- Magnetic body of the rotor in a 750 W, two-pole induction motor for 50 Hz. It delivers up to 2.5 N m at about 2,850 rpm.
- Stator: 60 mm bore, 80 mm long, 18 slots that open toward the rotor. The air gap is to be 0.3 to 0.4 mm.
- Shaft: steel, 25.04 mm seat over the full 80 mm, pressed in against a 27 mm shoulder.
- Cage: after stacking, aluminium is cast through the part from end to end. It forms the conducting bars and joins them with a ring on each end face, 32 mm inside and 58 mm outside. No aluminium may get into the air gap.
- The motor must start smoothly from any position.
- Yearly need: 8,000.

Smooth starting decides the slots. Eighteen bars facing 18 stator slots could lock at standstill, so I use 16. The slots also twist by 20° over the length, one stator slot pitch, which evens out the pull as a bar passes the openings.

The core is 160 stamped sheets of 0.5 mm M400-50A, interlocked with a small turn from each to the next. Thin sheets keep eddy currents down.

Each slot is 9.5 mm deep and 4.2 mm wide with round ends. It stays closed on the outside by a 0.9 mm bridge, so molten aluminium cannot escape into the gap. The bridge is thicker than the sheet, so it can be punched. At their narrowest the teeth are 4.1 mm wide. The slots lie wholly under the end rings.

The outside is 59.3 mm for a 0.35 mm gap, and is ground true to the bore. The 25 mm bore grips the shaft by 0.04 mm. Between bore and slots 6.75 mm of steel is left, and the steel shaft shares the flux there.

CAD program (CadQuery, mm):

```python
"""Rotor core."""

import cadquery as cq

CORE_L = 80
SLOTS = 18
ROTOR_D = 59.3
ROTOR_BORE = 25
BARS = 16
SKEW = 360 / SLOTS


def rotor_bars():
    """Closed slots, skewed by one stator slot."""
    return (
        cq.Workplane("XY")
        .polarArray(24, 0, 360, BARS)
        .slot2D(9.5, 4.2)
        .twistExtrude(CORE_L, SKEW, combine=False)
    )


core = (
    cq.Workplane("XY")
    .circle(ROTOR_D / 2)
    .circle(ROTOR_BORE / 2)
    .extrude(CORE_L)
    .cut(rotor_bars())
)

result = core
```
